A parcel van has a block of lockers, four side by side, reached from the right. This level is the floor of four of them.

Axes in mm: x forward from the rear axle, y left from the van's middle.
- Underside 998 above the ground. It spans x = 137.5 to 1793.
- In front it butts on a frame at y = -463.6. At the left it meets the inside of a back sheet at y = 487.3. Behind x = 161 a body panel needs 4 mm more room there.
- Five upright walls, 2 thick, cross it at x = 169.5, 575.5, 981.5, 1387.5 and 1783.5. Each is slotted from its right edge to y = 0.
- Latch wires climb beside the first four walls, 17 mm ahead of each and at y = -364, through grommets for a 24 mm hole in 1.5 mm sheet.
- 25 kg in each locker, doubled on potholes.
- 400 a year.

The walls are slotted on the right, so I slot this sheet from the left edge to y = 0, and the two slide through each other. The slots are 2.4 mm for 2 mm walls: enough play to assemble five at once, little enough to locate them for stitch welds.

The sheet is 5052-H32, which welds well and resists the wet. The grommets ask for 1.5 mm, so I check that. A locker's 245 N, doubled, over 404 mm between walls gives 490 x 404 / 8 = 24.7 N m. Across the 951 mm depth that is 69 MPa, about a third of yield. As a simple beam it would sag 11 mm under 25 kg. The welds to the walls and the support in front and behind reduce that; how far needs a test.

It is one flat laser-cut piece, 1,655.5 mm long, with no folds: the frame, the back and the walls stiffen it. Four 24 mm holes pass the wires, and the left edge steps in by 4 mm at the rear corner.

The part in CadQuery (millimetres):

```python
"""Second shelf. X and Y are the van's; z = 0 is the shelf's underside, 998 above the ground."""

import math
import cadquery as cq

HALF_WIDTH, LEAN = 525, 6  # the sides stand upright to the waist and lean in above it
WAIST_Z = 655
NOSE_X, TAIL_X = 1796, 158  # seams ahead of and behind the lockers
GAP = 3
COLUMNS = 4
COLUMN_PITCH = 406
ROW_PITCH = 175
GRID_X = 159.5
SHEET = 1.5
FRAME_DEEP, FRAME_T, PARTITION_T, PARTITION_SET = 20, 5, 2, 10
LOCKER_X0, LOCKER_X1 = GRID_X - 22, NOSE_X - GAP
WIRE_WAY = (17, -125)  # hole for the latch wires in each shelf, from the partition and the side
DECK_Z = 650


def cos(degrees):
    return math.cos(math.radians(degrees))


def tan(degrees):
    return math.tan(math.radians(degrees))


def half_width(z):
    return HALF_WIDTH - tan(LEAN) * max(z - WAIST_Z, 0)


def shelf_z(row):
    """The underside of a shelf."""
    return DECK_Z + row * ROW_PITCH * cos(LEAN)


GRID_XS = [GRID_X + k * COLUMN_PITCH for k in range(COLUMNS)]
PARTITION_XS = [x + PARTITION_SET for x in GRID_XS] + [GRID_X + COLUMNS * COLUMN_PITCH]


def wire_ways(row):
    return [(x + WIRE_WAY[0], -half_width(shelf_z(row)) - WIRE_WAY[1]) for x in PARTITION_XS[:-1]]


def shelf(row):
    # it butts on the face frame
    front = tan(LEAN) * (shelf_z(row) + SHEET - WAIST_Z) + (FRAME_DEEP + FRAME_T) / cos(LEAN) - HALF_WIDTH
    back = half_width(shelf_z(row) + SHEET) - SHEET / cos(LEAN)
    plate = (
        cq.Workplane("XY")
        .polyline([
            (LOCKER_X0, front),
            (LOCKER_X1, front),
            (LOCKER_X1, back),
            (TAIL_X + GAP, back),
            (TAIL_X + GAP, back - 4),
            (LOCKER_X0, back - 4),
        ])
        .close()
        .extrude(SHEET)
    )
    slots = (
        cq.Workplane("XY")
        .pushPoints([(x + 0.1, 300) for x in PARTITION_XS])
        .rect(PARTITION_T + 0.4, 600)
        .extrude(SHEET)
    )
    holes = cq.Workplane("XY").pushPoints(wire_ways(row)).circle(24 / 2).extrude(SHEET)
    return plate.cut(slots).cut(holes)


result = shelf(2)
```
